The face of a small Wi-Fi camera: it holds the lens and speaker and locks the case together. Datum is the panel's centre, x across and y up.

- Posts behind it: M2 threads at (±13, ±25.5), 3.2 outside.
- Side panels: outer faces at x ±14.7, tabs 6 wide at y ±18.5. They are clamped to a bracket whose width varies by ±0.3.
- Top and bottom panels: centred on y ±25.5, tabs 4 wide at x ±6.5.
- All four are sheet of 2 ±0.2, and their tabs reach 2 forward.
- Lens: M12 barrel at (0, 13). Its holder bears on the back and has M2 threads at (±10, 13).
- Speaker: 20 diameter, glued behind (0, −9.5).

Pupils may push the lens with 10 N. White, visible, dry rooms; 2,000 a year.

Everything here lies in one plane, so a laser-cut panel does it without a mould. White 2 mm acrylic needs no finish, and its thickness takes the 2 mm tabs flush.

The slots for the top and bottom panels are 4.3 x 2.3, which accepts sheet 0.2 over gauge. Those for the sides are 2.7 wide, since the sides also move with their bracket. The panel is 30 x 55. Because the slots lie close to its edge, the outline swells round each one to keep a 1.5 mm rim, and round each post screw to a 2.4 radius.

A 12.6 hole clears the lens barrel, and two 2.3 holes take the holder's screws. A 10 N push on the lens bends the panel between the side panels with 10 x 27 / 4 = 68 N mm. On a 25 mm strip less the lens hole, that is about 8 MPa, which acrylic bears easily.

The speaker's grille is 21 laser-cut holes of 0.9 mm in rings, all within its diameter.

CAD program (build123d, mm):

```python
"""Case front."""

from math import cos, radians, sin
from build123d import *

M2_HOLE = 2.3
CASE_W = 30
CASE_H = 55
PANEL = 2
CORNERS = (26, 51)
CORNER_R = 2.4
SIDE_X = 14.7
SIDE_TAB = 6
SIDE_TAB_Z = 18.5
LID_TAB = 4
LID_TAB_X = 6.5
TAB_PLAY, SIDE_PLAY, SLOT_RIM = 0.3, 0.7, 1.5  # the slots take sheet of 2 +-0.2, those of the sides also the bracket's width of +-0.3
LENS_Z = 13
LENS_THREAD = 12
HOLDER_PITCH = 20
GRILLE_Z = -9.5
GRILLE_RINGS = ((1.7, 4), (3.4, 8), (6.5, 8))
GRILLE_HOLE = 0.9
SIDES = (1, -1)


def both(points):
    return [(s * x, y) for s in SIDES for x, y in points]


def corners(width, depth, y=0):
    return both([(width / 2, y - depth / 2), (width / 2, y + depth / 2)])


def polar(radius, angle):
    return radius * cos(radians(angle)), radius * sin(radians(angle))


HOLDER_SCREWS = both([(HOLDER_PITCH / 2, LENS_Z)])


def face_panel_outline():
    """The outline, with corner eyes for the posts, and slots for the tabs of the side, top and bottom panels."""
    with BuildSketch(mode=Mode.PRIVATE) as outline:
        RectangleRounded(CASE_W, CASE_H, PANEL)
        with Locations(corners(*CORNERS)):
            Circle(CORNER_R)
            Circle(M2_HOLE / 2, mode=Mode.SUBTRACT)
        for places, slot in ((corners(2 * SIDE_X - PANEL, 2 * SIDE_TAB_Z), (PANEL + SIDE_PLAY, SIDE_TAB + TAB_PLAY)),
                             (corners(2 * LID_TAB_X, CORNERS[1]), (LID_TAB + TAB_PLAY, PANEL + TAB_PLAY))):
            with Locations(places):
                RectangleRounded(*(size + 2 * SLOT_RIM for size in slot), 1)
                Rectangle(*slot, mode=Mode.SUBTRACT)
    return outline.sketch


GRILLE = [(0, 0), *(polar(r, 360 / count * k) for r, count in GRILLE_RINGS for k in range(count))]

outline = face_panel_outline()
with BuildPart() as panel:
    with BuildSketch():
        add(outline)
        with Locations((0, LENS_Z)):
            Circle(LENS_THREAD / 2 + 0.3, mode=Mode.SUBTRACT)
        with Locations(HOLDER_SCREWS):
            Circle(M2_HOLE / 2, mode=Mode.SUBTRACT)
        with Locations((0, GRILLE_Z)), Locations(GRILLE):
            Circle(GRILLE_HOLE / 2, mode=Mode.SUBTRACT)
    extrude(amount=PANEL)

result = panel.part
```
